Each front wheel of the carrier turns about an upright kingpin. I need the level piece that joins kingpin, wheel-motor plate and track rod. Ten a year.

Datum: kingpin axis, x rearward, y outward.
- The kingpin has a 138 mm flange on top, six M12 screws on a 116 mm circle, and a 60 mm spigot, 20 mm long.
- The motor plate, 20 mm thick, stands below from y = 14 to 34 and x = -140 to 140. Two stiffeners run inward from it to y = -61.
- The track rod's 20 mm pin sits at x = 165, y = -22, and pushes or pulls up to 29 kN.
- The wheel's axis is 140 mm below your underside. Tyre and rim stay outside a radius of 208 mm wherever y is less than 77; the tyre's side reaches in to y = 60.

The kingpin must end up parallel to the motor's face.

Carrier and steering arm are one plate here, so the arm needs no bolted joint of its own. It is 25 mm S355, plasma cut. That thickness holds the 20 mm spigot and gives the M12 screws ample thread.

- **Inner edge.** At y = -68 it passes the stiffeners by 7 mm, for the weld.
- **Outer edge.** It is flush with the motor plate, except for a bulge to y = 72 under the kingpin's flange. The bulge narrows to 100 mm, so wherever it faces the tyre, its top edge stays within a radius of 176 mm, well inside the rim's 208.
- **Arm.** It runs back to x = 191, which leaves 16 mm behind the 20 mm hole. The weakest section crosses the kingpin's screw holes: 29 kN x 136 mm over about 60 cm³ is 66 MPa.

Welding pulls the plate. The kingpin's seat, screw holes and track-rod hole are therefore machined after the motor plate and stiffeners are on, set up from the motor's face.

The model, in build123d:

```python
"""Knuckle top. Carries the kingpin, and reaches back as the steering arm."""

from math import cos, radians, sin, tan
from build123d import *

CUT = Mode.SUBTRACT
CLEAR = {3: 3.2, 4: 4.5, 5: 5.5, 6: 6.6, 8: 9, 10: 11, 12: 13.5, 16: 17.5}
EDGE_BREAK = 0.3  # brushed onto the cut edges that a hand meets, on pieces too large to tumble


def ring(circle_d, count, first=0):
    return [(circle_d / 2 * cos(a), circle_d / 2 * sin(a)) for a in (radians(first + 360 * k / count) for k in range(count))]


MOTOR_PLATE_T = 20
MOTOR_PLATE_HALF = 140
HULL_HALF = 420
HULL_T = 6
INNER = HULL_HALF - HULL_T
PIN_D = 60
KINGPIN_Y = 400
KNUCKLE_T = 25
KING_BOLTS = ring(116, 6)
GUSSET = (75, 95)
ARM_L, ARM_IN = 165, 22  # the steering arms point inward, so that the inner wheel turns further
EYE_BORE = 20


def outline(*points):
    """A face through the corners (u, v); a third number rounds that corner."""
    corners = []
    for k, point in enumerate(points):
        here = Vector(*point[:2])
        back, on = ((Vector(*points[n % len(points)][:2]) - here).normalized() for n in (k - 1, k + 1))
        if len(point) == 2:
            corners.append([here])
            continue
        half, r = radians(back.get_angle(on)) / 2, point[2]
        corners.append([here + back * (r / tan(half)), here + (back + on).normalized() * (r / sin(half) - r), here + on * (r / tan(half))])
    edges = []
    for corner, following in zip(corners, corners[1:] + corners[:1]):
        if len(corner) == 3:
            edges.append(Edge.make_three_point_arc(*corner))
        if (corner[-1] - following[0]).length > 1e-4:
            edges.append(Edge.make_line(corner[-1], following[0]))
    face = Face(Wire(edges))
    return face if face.normal_at().Z > 0 else -face


def pierce(d, points):
    """Round holes in the sketch at hand."""
    with Locations(*points):
        Circle(d / 2, mode=CUT)


def break_edges(part, t, size):
    """Breaks the cut edges of the sheet piece at hand, on both faces; holes for small screws and clinch nuts stay square. Size 0 leaves it as cut."""
    if not size:
        return
    normals = {}
    for face in part.faces():
        for edge in face.edges():
            normals.setdefault(edge, []).append(face.normal_at(edge @ 0.5))
    square = [edge for edge, pair in normals.items() if pair[0].dot(pair[-1]) < 0.5 and abs(edge.length - t) > 1e-3]
    chamfer([edge for edge in square if not edge.is_closed or 2 * edge.radius > CLEAR[10]], size)


edge_break = EDGE_BREAK

tip, outer = ARM_L + 26, INNER + MOTOR_PLATE_T - KINGPIN_Y
inner = INNER - GUSSET[0] - KINGPIN_Y - 7
with BuildPart() as part:
    with BuildSketch():
        add(outline((-MOTOR_PLATE_HALF, inner, 6), (MOTOR_PLATE_HALF + 10, inner, 15), (tip, -ARM_IN - 20, 25), (tip, outer, 25),
                    (82, outer, 15), (50, 72, 30), (-50, 72, 30), (-82, outer, 15), (-MOTOR_PLATE_HALF, outer, 6)))
        pierce(PIN_D, [(0, 0)])
        pierce(12, KING_BOLTS)
        pierce(EYE_BORE, [(ARM_L, -ARM_IN)])
    extrude(amount=KNUCKLE_T / 2, both=True)
    break_edges(part, KNUCKLE_T, edge_break)

result = part.part
```
